- Joins a ball nut to the sliding table of a small stage, and works the axis's two limit switches.
- Datum: screw axis, at the bearing face of the nut's flange; x points away from the flange, z up.
- Table tongue above: underside at z 7, x 0 to 13, M2.5 threads at x 9.75, y ±8.
- Nut: body 11 mm across; flange 23 mm across, 3.5 mm thick, at x below 0, with M3 holes at y ±8.5. The nut needs 0.5 mm of play to find its axis.
- Switches: bodies begin at y -12.6, levers run at y -14 to -17.6, holes at z 10. They open with the lever tip 13.7 to 15.3 mm below the holes and bottom at 12.9. They are placed for a dog with edges at x -1.5 and 0.5.
- Thrust: 110 N, peak 170 N; travel 75 mm.
- Quantity: one yearly.

Nut, table and switches meet within a few millimetres, so one milled 6061-T6 block serves all three. It is 13 x 23 x 14 mm without the dog and 14.5 x 29 x 14 mm with it, and its top face bears on the tongue.

The bore is 11.5 mm, which gives the nut its play. The flange's M3 threads are 5.25 mm deep. Their drill points end at 7.5 mm, 0.8 mm short of the upright 2.9 mm holes for the table screws.

At peak, 170 N acts 7 mm below the tongue. The two table screws share 170 x 7 / 3.25 = 366 N of pull.

The dog is part of the block, cranked round the flange and 2 mm wide. Its top lies at z -3.2, or 13.2 mm below the switch holes. That is 0.5 mm past the latest opening point and 0.3 mm before the lever bottoms.

CAD program (build123d, mm):

```python
"""X nut holder."""

from build123d import *

UP = (0, 0, 1)
LEFT = (-1, 0, 0)
SIDES = (-1, 1)
PITCH = {2: 0.4, 2.5: 0.45, 3: 0.5, 4: 0.7, 5: 0.8, 6: 1.0, 8: 1.25}
CLEAR = {2: 2.4, 2.5: 2.9, 3: 3.4, 4: 4.5, 5: 5.5, 6: 6.6, 8: 9}
LEAD_IN = 0.4  # chamfer at the mouth of a seat
POINT = 0.3  # height of a 118 degree drill point over its diameter
STAGE_NUT_D = 11
STAGE_NUT_PITCH = 17
NUT_FLOAT = 0.5  # a nut finds its screw's axis in this play before its flange is tightened
HOLDER_L = 13
HOLDER_HALF = 11.5
HOLDER_FOOT = 7
FOOT_SCREW_X, FOOT_SCREW_PITCH = 9.75, 16
DOG_X, DOG_W, DOG_REACH, DOG_KNEE, DOG_R = -0.5, 2, 17.5, 13.3, 1.75
SWITCH_RISE = 10
DOG_GAP = 13.2  # from a dog to the switch's holes: 1.3 of overtravel


def span(half, middle=0):
    return middle - half, middle + half


def seat(point, way=UP):
    """The place of a screw whose head faces that way."""
    return Plane(point, z_dir=way).location


def slab(x, y, z, r=0, mode=Mode.ADD, on=Plane.XY):
    """A rectangle x by y, with corners of radius r, extruded from z[0] to z[1]."""
    with BuildSketch(on.offset(z[0])) as outline:
        with Locations(((x[0] + x[1]) / 2, (y[0] + y[1]) / 2)):
            if r:
                RectangleRounded(x[1] - x[0], y[1] - y[0], r)
            else:
                Rectangle(x[1] - x[0], y[1] - y[0])
    extrude(outline.sketch, amount=z[1] - z[0], dir=on.z_dir, mode=mode)


def prism(corners, z, mode=Mode.ADD, on=Plane.XY):
    """A polygon extruded from z[0] to z[1]; a corner's third number rounds it."""
    with BuildSketch(on.offset(z[0])) as outline:
        Polygon(*[c[:2] for c in corners], align=None)
        for c in corners:
            if len(c) == 3:
                fillet(outline.vertices().sort_by_distance((*c[:2], 0))[0], c[2])
    extrude(outline.sketch, amount=z[1] - z[0], dir=on.z_dir, mode=mode)


def turned(profile, mode=Mode.ADD):
    """A closed profile of (diameter, z), revolved about z."""
    with BuildSketch(Plane.XZ) as half:
        Polygon(*[(d / 2, z) for d, z in profile], align=None)
    return revolve(half.sketch, Axis.Z, mode=mode)


def holes(steps, points, face=UP):
    """Holes of (diameter, depth) steps, at points of a face that looks that way."""
    profile = [(0, 0), *[(d, -depth) for d, depth in steps]]
    cutter = turned(profile + ([(0, profile[-1][1])] if steps[-1][0] else []), Mode.PRIVATE)
    with Locations(*[seat(p, face) for p in points]):
        add(cutter, mode=Mode.SUBTRACT)


def through(d, depth):
    return [(d, 0), (d, depth)]


def tapped(m, depth):
    core, drilled = m - PITCH[m], depth + 3 * PITCH[m]
    return [(m, 0), (m, depth), (core, depth), (core, drilled), (0, drilled + POINT * core)]


def led_in(steps, width=LEAD_IN):
    """The same hole with a chamfer at its mouth."""
    d = steps[0][0]
    return [(d + 2 * width, 0), (d, width), *steps[1:]]


def nut_holder(up):
    """The screw lies along x and the nut's flange on x = 0; the dog is cranked round that flange, and faces the switches above (up = 1) or below."""
    (x0, x1), crank = span(DOG_W / 2, DOG_X), DOG_KNEE - HOLDER_HALF
    slab((0, HOLDER_L), span(HOLDER_HALF), span(HOLDER_FOOT))
    prism([(0, 0), (0, -DOG_KNEE - x0, DOG_R), (x0, -DOG_KNEE), (x0, -DOG_REACH), (x1, -DOG_REACH), (x1, -DOG_KNEE, DOG_R), (x1 + crank, -HOLDER_HALF, DOG_R), (HOLDER_L, -HOLDER_HALF), (HOLDER_L, 0)],
          sorted((-up * HOLDER_FOOT, up * (SWITCH_RISE - DOG_GAP))))
    holes(led_in(through(STAGE_NUT_D + NUT_FLOAT, HOLDER_L), 0.3), [(0, 0, 0)], LEFT)
    holes(tapped(3, 5.25), [(0, s * STAGE_NUT_PITCH / 2, 0) for s in SIDES], LEFT)


with BuildPart() as part:
    nut_holder(1)
    holes(through(CLEAR[2.5], 2 * HOLDER_FOOT), [(FOOT_SCREW_X, s * FOOT_SCREW_PITCH / 2, HOLDER_FOOT) for s in SIDES])

result = part.part
```
